In a 125 A breaker the contact arm is hinged on a turning carrier. This torsion spring sits at the hinge and presses the arm's tip on the fixed contact. Positions are from the arm's pin, contacts open; left and right are from the pole's middle.
- Boss inside the coil: 5.2 mm diameter.
- Seat on the carrier: round hub, 5 mm diameter, 5.26 mm above and 5.51 mm in front.
- Seat on the arm: its flat inner face, 5.5 mm from the pin's axis on the upper side. The arm runs from the pin back toward the panel and leans 20.5° downward from square to it.
- Room: 1.3 mm left to 4.5 mm right.
- Contact force: 8 to 12 N, 18 mm from the pin, holding up as the tips wear.
- Play on the boss takes about 9° of any preload; closing adds about 5°.
- Yearly number: 400,000.

About 9 N at the tip needs 9 × 18 = 162 N·mm from a coil that must fit in 5.8 mm of width. Stainless 301 wire of 1.3 mm, coiled to 7.2 mm mean diameter with 3.1 turns, gives about 6.5 N·mm per degree. The coil is 3.1 × 1.4 + 1.3 = 5.6 mm wide.

Most of the force comes from preload. The spring is wound up by 28° when fitted; less 9° of play and plus 5° from closing, 24° remain. That makes 24 × 6.5 = 156 N·mm, or 8.7 N at the tip. If the tips wear by 0.5 mm, the arm turns 1.6° further and the force drops by only 0.6 N.

The stress when closed is 32 × 156 / (π × 1.3³) = 720 MPa.

Inside, the coil measures 5.9 mm, so it does not bind on the boss as it tightens. A 5.5 mm leg bears on the carrier's hub. The other, 8 mm long, slants so that its end presses the arm.

CAD program (CadQuery, mm):

```python
"""Contact spring, drawn as fitted. Coil it with 28 degrees less winding, or it has no preload.

The origin is on the axis of the arm's pin, 0.6 mm left of the pole's middle. z points right;
x points up the panel, turned 18.7 degrees toward the front.
CARRIER_AT and the legs' angles are in the breaker's own axes, x up and y to the front.
"""

from math import acos, atan2, copysign, cos, degrees, radians, sin
import cadquery as cq

CARRIER_AT = cq.Vector(13.1, 52)
CARRIER_HUB = 2.5
ARM_OFF = -20.5
ARM_BACK = 5.5


def turned(centre, x, y, angle):
    a = radians(angle)
    return centre + cq.Vector(x * cos(a) - y * sin(a), x * sin(a) + y * cos(a))


def bearing(v):
    return degrees(atan2(v.y, v.x))


def leg_angle(post, reach, way):
    """Where a spring's leg leaves its coil to bear on a post."""
    return bearing(post) - way * degrees(acos(reach / post.Length))


ARM_AT = turned(CARRIER_AT, CARRIER_HUB - ARM_BACK, -7, ARM_OFF)
CONTACT_SPRING = (1.3, 3.6, leg_angle(CARRIER_AT - ARM_AT, 4.25 + CARRIER_HUB, 1), ARM_OFF + 9.5 - 3 * 360, (5.5, 8), 28)


def helix_with_legs(wire, r, pitch, angle, legs):
    """A coil about z that starts on the x axis; a negative angle winds it left-handed."""
    way, rise = copysign(1, angle), pitch * abs(angle) / 360
    first = cq.Workplane("XZ", origin=(r, 0, 0))
    helix = cq.Wire.makeHelix(pitch, rise, r, lefthand=way < 0)
    coil = first.circle(wire / 2).sweep(helix, isFrenet=True)
    start_leg = first.circle(wire / 2).extrude(way * legs[0])
    end_leg = (
        first.circle(wire / 2)
        .extrude(-way * legs[1])
        .rotate((0, 0, 0), (0, 0, 1), angle)
        .translate((0, 0, rise))
    )
    return coil.union(start_leg).union(end_leg)


def torsion_spring(wire, r, start, end, legs, _preload):
    return helix_with_legs(wire, r, wire + 0.1, end - start, legs)


result = torsion_spring(*CONTACT_SPRING)
```
